Connect a small refrigerant compressor to its condenser inside a drone dock. The compressor stands on rubber feet and its port can move about 1 mm as it starts and stops; the condenser is fixed.

Origin: mouth of the compressor's port, which points up (z).
- Condenser port, also pointing up: x = 85, y = -39, z = 22.5 mm.
- Both are brazing sockets, 6.1 mm bore and 8 mm deep.
- The compressor's body has a radius of 38 mm about the origin's axis and reaches up to z = -12. Its foot plate lies at z = -149.
- Walls at x = -102 and y = -94; deck at z = 108.
- An 8 mm pipe rises at x = 56, y = -24.

R134a at 18 bar, hot. Outside air and some rain reach the space. 4,000 a year.

The ports are only 94 mm apart in plan, and a pipe that short would be stiff. Taken as a cantilever, 1 mm of movement at its end gives 3 x 117,000 x 3 / 94² = 120 MPa, which would tire soft copper. So the pipe takes the long way.

It rises from the compressor, drops 180 mm beside it, crosses 60 mm, climbs 180 mm again and runs over to the condenser. By the same estimate a 180 mm leg sees 32 MPa for that millimetre. The loop hangs at x = -60, about 19 mm from the compressor's body and inside the walls.

Copper brazes readily into both sockets. The tube is 6 mm with 0.8 mm walls; 18 bar stresses it by only about 6 MPa. Six right-angle bends share one radius of 20 mm on the centre line, so one bending tool makes them all. Each end runs 8 mm into its socket.

The model, in build123d:

```python
"""Discharge pipe. Drawn in the dock's own frame, z up: the mouth of the compressor's port, the brief's origin, lies at (-165, -185, 227.5)."""

from build123d import *

SHEET = 2.5
FOOT_H = 58
FLOOR_Z = FOOT_H + SHEET
CONDENSER_AT = (75, -210)
CONDENSER = (290, 44, 240)
COMPRESSOR_AT = (-165, -185)
MOUNT_H = 15
PIPE_R = 20
DISCHARGE_D = 6
PIPE_WALL = 0.8
PIPE_SOCKET = 8
COMPRESSOR_Z, COMPRESSOR_H = FLOOR_Z + MOUNT_H, 140
PORT_Z = COMPRESSOR_Z + COMPRESSOR_H + 12
CONDENSER_PORT = (CONDENSER_AT[0] - CONDENSER[0] / 2 - 10, CONDENSER_AT[1] - 14, 250)
LOOP_X, LOOP_Y, LOOP_Z = -225, -245, (120, 300)  # the discharge pipe hangs in a loop, which lets the compressor rock on its mounts
DISCHARGE = [(*COMPRESSOR_AT, PORT_Z - PIPE_SOCKET), (*COMPRESSOR_AT, LOOP_Z[1]), *[(LOOP_X, COMPRESSOR_AT[1], z) for z in reversed(LOOP_Z)], *[(LOOP_X, LOOP_Y, z) for z in LOOP_Z],
             (*CONDENSER_PORT[:2], LOOP_Z[1]), (*CONDENSER_PORT[:2], CONDENSER_PORT[2] - PIPE_SOCKET)]
points = DISCHARGE
d = DISCHARGE_D

with BuildPart() as tube:
    with BuildLine() as path:
        FilletPolyline(*points, radius=PIPE_R)
    with BuildSketch(Plane.XY.shift_origin(points[0][:2]).offset(points[0][2])):
        Circle(d / 2)
        Circle(d / 2 - PIPE_WALL, mode=Mode.SUBTRACT)
    sweep(path=path.line)

result = tube.part
```
